A moulded nylon track wheel is held on its metal hub by this piece. Heights are from the hub's flange face.

The wheel's web lies on that flange, 4 mm thick, with a flat outer face 78 mm across. It is centred on a 48 mm pilot that is also 4 mm high, with a 0.4 mm chamfer at its outer edge. Beyond that the hub carries on at 44 mm diameter.

The flange has six M5 threads on a 60 mm circle, at 30, 90, 150 degrees and so on. Three 5 mm drive pins stand on the same circle at 0, 120 and 240 degrees and must pass through freely. They carry the 18 N m of drive torque; your piece only clamps.

Another hub, 75 mm across, sits 8.5 mm above the flange, and nothing may touch it. Mud and water reach the joint. Quantity: 600 a year.

Nylon creeps under a screw head, so the clamp must end up on metal. A flat ring with a 44.5 mm bore overlaps the hub's 48 mm pilot by a band about 1.3 mm wide. The screws pull it down on that step, level with the web. The step alone does not keep them tight if the nylon relaxes: they stand 6.4 mm outside it, where 1 kN a screw bends the ring by some 0.2 mm, and a tight M5 screw is stretched by only about 0.01 mm. So they must go in with a medium threadlocker, which keeps them from turning loose; the pins carry the torque even if the tension falls.

The space from the web's face to the next hub is 4.5 mm. A 4 mm ring leaves 0.5 mm, provided that nothing stands proud, so the six M5 screws are countersunk. The outside is 76 mm, which covers nearly all of the web's flat face.

The three pin holes are 5.5 mm: the pins drive the web and must not load the ring.

Flat, with only round holes, it is laser cut from 5052-H32 sheet, which stands up to water. The holes are then drilled and countersunk in a jig.

The model, in FreeCAD:

```python
"""Clamp ring. z = 0 is its underside, which lies on the web, 4 mm above the hub's flange face."""

import math
import FreeCAD as App
import Part
from FreeCAD import Vector

HUB_PILOT = 44
SPROCKET_PCD = 60
DRIVE_PIN_D = 5
CLAMP_RING_D, CLAMP_RING_T = 76, 4
CLEARANCE = {3: 3.4, 4: 4.5, 5: 5.5, 6: 6.6, 8: 9}


def polar(radius, degrees):
    return radius * math.cos(math.radians(degrees)), radius * math.sin(math.radians(degrees))


def bolt_circle(diameter, count, start=0):
    return [polar(diameter / 2, start + 360 * k / count) for k in range(count)]


def drill(d, depth):
    return Part.makeCylinder(d / 2, depth, Vector(0, 0, -depth))


def countersink(d, depth):
    """Clearance hole and seat for an ISO 10642 head."""
    height = 1.12 * d - CLEARANCE[d] / 2
    seat = Part.makeCone(CLEARANCE[d] / 2, 1.12 * d, height, Vector(0, 0, -height))
    return drill(CLEARANCE[d], depth).fuse(seat)


SPROCKET_SCREWS, DRIVE_PINS = bolt_circle(SPROCKET_PCD, 6, 30), bolt_circle(SPROCKET_PCD, 3)

ring = Part.makeCylinder(CLAMP_RING_D / 2, CLAMP_RING_T)
ring = ring.cut(Part.makeCylinder(HUB_PILOT / 2 + 0.25, CLAMP_RING_T))
for x, y in SPROCKET_SCREWS:
    ring = ring.cut(countersink(5, CLAMP_RING_T).translated(Vector(x, y, CLAMP_RING_T)))
for x, y in DRIVE_PINS:
    ring = ring.cut(drill(CLEARANCE[DRIVE_PIN_D], CLAMP_RING_T).translated(Vector(x, y, CLAMP_RING_T)))

result = ring.removeSplitter()
Part.show(result)
```
